Something soft must end the inward stroke of an air piston. Its place is a round seat in an aluminium cap, 22.7 mm across and 1.7 mm deep from the cap's face. At the floor the seat widens to 23.3 mm over a height of 1 mm. The floor runs inward to 20.9 mm.

A return spring, 19.5 mm outside, works through the middle and mustn't be touched. The piston arrives with a flat rim from 20.9 to 24 mm across, and has to be met 0.8 mm before it would reach the cap's face. It presses with 222 N at 6 bar and 387 N at 10 bar, up to 30 times a minute.

The piece is pushed in by hand at assembly and must then stay put, with no glue, from -10 to +60 °C in greased surroundings. Plan for 3,000 a year.

Seat depth and stopping point give the height: 1.7 + 0.8 = 2.5 mm. The piece is a plain ring, 22.9 mm outside and 20.9 mm inside, so it covers the floor of the seat and stays about 0.6 mm a side off the spring once it is in.

It is 0.2 mm larger than its seat, so the seat grips it. Grip alone could let go in grease and cold, so a bead 23.5 mm across and 0.9 mm high runs round the foot and springs into the wider part of the seat. There it catches about 0.3 mm a side. A 0.4 mm chamfer on the bead leads it in.

This needs a tough, elastic material that can be squeezed through the mouth and recover: injection-moulded polyurethane. The mould can part at the bead's shoulder, so the bead needs no slides.

The rim bears on about 69 mm², which makes 5.6 MPa at 10 bar. How far the ring gives under that, and how it wears, is to be tested.

The part in OpenSCAD (millimetres):

```openscad
// Bumper. The face that the piston meets lies on z = 0.

$fn = 96;

bumper_d = 22.9;
bumper_bore = 20.9;
bumper = 2.5;
bead_d = 23.5;  // round its foot, with a lead-in
bead = 0.9;
bead_lead = 0.4;

rotate_extrude()
    polygon([
        [bumper_bore / 2, 0],
        [bumper_d / 2, 0],
        [bumper_d / 2, bumper - bead],
        [bead_d / 2, bumper - bead],
        [bead_d / 2, bumper - bead_lead],
        [bead_d / 2 - bead_lead, bumper],
        [bumper_bore / 2, bumper]
    ]);
```
